- Joins the ball nut of an electric strut to its hollow push rod. Datum: the end that faces the motor housing, z toward the rod.
- Ball nut: 24 mm diameter from z 0 to 20, then an M20 × 1 male thread to z 28.
- Rod: M30 × 1 female thread 11 mm deep. Its end face, 41.4 mm across, comes at z 15.
- Between that face and the housing end it carries a guide ring, 9 mm of room, and a ring magnet, 33.1 mm bore, 39 mm outside and 4 mm long. The magnet must not be squeezed.
- All of it runs in a 42 mm tube.
- At the end of travel it strikes a polyurethane buffer, 37 mm outside and 25.2 mm bore.
- Force 1,800 N, push and pull; tightened with pin spanners from the housing end.
- Needed: 180 a year.

Nut, rod, guide and magnet all share one axis, which makes this a turned part. The nut sits inside it, so nut and piston share the same length of strut.

A 39 mm flange, 2 mm thick, forms the end that meets the buffer. It clears the tube by 1.5 mm all round. Behind it a 33 mm seat carries guide ring and magnet up to z 15. There the rod's face lands on the piston's own shoulder, so tightening the rod does not crush the magnet.

The smallest section is the thread relief, 28.4 mm over a 24.1 mm bore. Its 177 mm² carry 1,800 N at 10 MPa. I choose 7075-T6 because it is light and its strength suits fine threads in thin walls.

Two 2.5 mm holes, 3 mm deep, take the pin spanner.

The model, in FreeCAD:

```python
"""Piston."""

import FreeCAD as App
import Part
from FreeCAD import Vector

ROD_THREAD = 30
PISTON_D, PISTON_FLANGE, PISTON_SEAT, GUIDE_L, MAGNET_L, PISTON_THREAD_END = 39, 2, 33, 9, 4, 26
PISTON_SHOULDER = PISTON_FLANGE + GUIDE_L + MAGNET_L
SPANNER_HOLE = 2.5
SPANNER_R = 14.3
SPANNER_DEPTH = 3
NUT_D, NUT_L, NUT_THREAD, NUT_THREAD_L = 24, 20, 20, 8
LEAD_IN = 0.4


def broken(*corners):
    """A turned contour as (diameter, z) points; a third number breaks that corner."""
    points = []
    for k, (d, z, *cut) in enumerate(corners):
        for other in (corners[k - 1], corners[k + 1]) if cut else ():
            way = Vector((other[0] - d) / 2, other[1] - z, 0)
            way.normalize()
            points.append((d + 2 * way.x * cut[0], z + way.y * cut[0]))
        if not cut:
            points.append((d, z))
    return points


def half_section(points):
    corners = [Vector(d / 2, 0, z) for d, z in points]
    return Part.Face(Part.makePolygon(corners + corners[:1]))


THREAD_RELIEF = 2
PISTON_L = NUT_L + NUT_THREAD_L
PISTON_CONTOUR = broken((NUT_THREAD, NUT_L), (NUT_D + 0.1, NUT_L), (NUT_D + 0.1, 0, LEAD_IN), (PISTON_D, 0, 0.3), (PISTON_D, PISTON_FLANGE), (PISTON_SEAT, PISTON_FLANGE), (PISTON_SEAT, PISTON_SHOULDER, 0.3),
                        (ROD_THREAD - 1.6, PISTON_SHOULDER), (ROD_THREAD - 1.6, PISTON_SHOULDER + THREAD_RELIEF), (ROD_THREAD, PISTON_SHOULDER + THREAD_RELIEF), (ROD_THREAD, PISTON_THREAD_END - 0.8),
                        (ROD_THREAD - 1.6, PISTON_THREAD_END), (ROD_THREAD - 1.6, PISTON_L, 0.5), (NUT_THREAD, PISTON_L))

piston = half_section(PISTON_CONTOUR).revolve(Vector(0, 0, 0), Vector(0, 0, 1), 360)
for x in (SPANNER_R, -SPANNER_R):
    piston = piston.cut(Part.makeCylinder(SPANNER_HOLE / 2, SPANNER_DEPTH, Vector(x, 0, 0)))

result = piston
Part.show(result)
```
